We need a removable lid for the housing round a crawler's drive motor, so that a fitter can reach the hoses.

Measure from the motor's axis and from the plane of three welded lugs on which the lid sits. The lugs have M10 threads 134 mm from the axis: one above, one below and one to the rear. Expect a millimetre or so of scatter from welding.

The housing's inside is round at the rear, with a 150 mm radius. Its straight sides close in by 7.6° each, to 118 mm above and below the axis at a bulkhead 250 mm ahead. The motor ends 4 mm behind the lug plane. The housing's rim stands 27 mm in front of it, and stones pass just beyond, so nothing should stick out past the rim. It carries no load but knocks. Yearly need: 240.

A lid that sits inside the rim is sheltered by it, so flat 4 mm S355 is enough. It is laser-cut and painted, with no bends. With M10 hexagon heads of 6.4 mm it stands 10.4 mm proud of the lugs, well inside the 27 mm of rim.

The outline follows the housing with 2 mm of play: 148 mm in radius at the rear, with the same closing sides. Toward the bulkhead it stops 8 mm short. The play lets a rolled and welded housing be a little out of shape without the lid jamming.

The three holes are 12 mm for M10 bolts, which gives 1 mm each way for the scatter of the lugs. A slot 52 mm high and 20 wide lies just to the rear of the axis.

CAD program (CadQuery, mm):

```python
"""Motor cover."""

from math import asin, atan2, cos, degrees, hypot, pi, radians, sin, tan
import cadquery as cq

PITCH = 135
SEAT = 30
SHOE_T = 8
GROUSER_H = 16
PIN_Z = GROUSER_H + SHOE_T + SEAT
TEETH = 21  # two to a pitch
PITCH_R = PITCH / 2 / sin(2 * pi / TEETH)
SPROCKET = (1180, PIN_Z + PITCH_R)
TAIL_Y = 895
BULKHEAD_T = 35
GUARD_R, GUARD_T, GUARD_MOUTH = 160, 10, 128  # outer radius; half height at the bulkhead
COVER_T = 4
COVER_PLAY = 2
COVER_SLOT = (20, 52, 20)
LUG_HOLE_R = 134
LUG_ANGLES = (-90, 0, 90)


def polar(r, angle):
    return r * cos(radians(angle)), r * sin(radians(angle))


HOUSING_FRONT = TAIL_Y + BULKHEAD_T - SPROCKET[0]  # the bulkhead's back, from the sprocket's axis
GUARD_FLARE = degrees(asin(GUARD_R / hypot(HOUSING_FRONT, GUARD_MOUTH)) - atan2(GUARD_MOUTH, -HOUSING_FRONT))


def housing_outline(r, front):
    """Round about the sprocket's axis, with straight sides that close in toward the bulkhead."""
    x, y = polar(r, 90 + GUARD_FLARE)
    half = y - (x - front) * tan(radians(GUARD_FLARE))
    return (
        cq.Workplane("XY")
        .moveTo(x, -y)
        .threePointArc((r, 0), (x, y))
        .lineTo(front, half)
        .lineTo(front, -half)
        .close()
    )


behind, length, width = COVER_SLOT
slot = (
    cq.Workplane("XY")
    .center(behind, 0)
    .rect(width, length)
    .extrude(COVER_T)
    .edges("|Z")
    .fillet(3)
)
cover = (
    housing_outline(GUARD_R - GUARD_T - COVER_PLAY, HOUSING_FRONT + 8)
    .extrude(COVER_T)
    .cut(slot)
    .pushPoints([polar(LUG_HOLE_R, a) for a in LUG_ANGLES])
    .circle(12 / 2)
    .cutThruAll()
)

result = cover
```
